This is the rigid middle of a spreader bar that keeps two wrist cuffs apart. 20,000 a year are needed. Positions are from the middle of its length.
- A steel ring hooks into each end of the bar from two opposite sides. Its round ends are 3.8 mm thick and lie on one line straight across the bar, 164 mm from the middle. They reach to within 1 mm of the bar's axis.
- The rings must swing freely. Their second end is swung in at a slight angle, which takes about 1 mm of play.
- The ring's legs are 25.2 mm apart inside and straddle the bar.
- A cap with a 2 mm head closes each end; the bar is 350 mm long over the caps. The cap's shank goes 6 mm deep and grips in a 20 mm bore.
- The pull along the bar is 300 N, half on each ring end.
- Mass: 110 g at most.
- It is held in bare, damp hands.

The caps fix the bore at 20 mm and the length at 350 − 2 × 2 = 346 mm. What is left to choose is wall and material.

Aluminium 6063-T6 with a 1.5 mm wall gives 23 mm outside and 95 g. Steel of the same section would weigh 275 g. The ring's legs clear the tube by 1.1 mm on each side. Each ring end bears on the 1.0 mm of wall below the countersink with 150 / (1.0 × 3.8) = 39 MPa, which is little for this alloy.

The cross holes are 4.8 mm, for the 1 mm of play. Their edge lies 6.6 mm from the tube end, so the 6 mm shank of the cap stops short of them. A countersink to 5.8 mm takes off the burr where the ring turns and fingers pass. One to 5.3 mm would fail at two sides of each hole: it is 0.25 mm deep, and the round of the tube falls away by as much there, so a sharp edge would stay. At 5.8 mm it cuts 0.25 mm deep at those sides too.

The tube is sawn from stock, drilled from both sides in a jig, and anodised to a satin finish that stands sweat.

CAD program (OpenSCAD, mm):

```openscad
// Tube.

$fn = 96;

BAR_L = 350;
TUBE_D = 23;
PLUG_HEAD = 2;
TUBE_WALL = 1.5;
// cross holes, from the middle of the bar; their mouth clears the burr all round
RING_X = 164;
RING_HOLE = 4.8;
HOLE_MOUTH = 5.8;
TUBE_L = BAR_L - 2 * PLUG_HEAD;
BORE = TUBE_D - 2 * TUBE_WALL;

eps = 0.01;

// Countersunk hole, down from z = 0, with a 90 degree mouth
module ring_hole() {
    rotate_extrude()
        polygon([
            [0, -TUBE_D / 4],
            [RING_HOLE / 2, -TUBE_D / 4],
            [RING_HOLE / 2, -(HOLE_MOUTH - RING_HOLE) / 2],
            [HOLE_MOUTH / 2 + eps, eps],
            [0, eps]
        ]);
}

module tube() {
    difference() {
        rotate([0, 90, 0])
            linear_extrude(TUBE_L, center = true)
                difference() {
                    circle(d = TUBE_D);
                    circle(d = BORE);
                }

        for (x = [RING_X, -RING_X], side = [-1, 1])
            translate([x, side * TUBE_D / 2, 0])
                rotate([-side * 90, 0, 0])
                    ring_hole();
    }
}

tube();
```
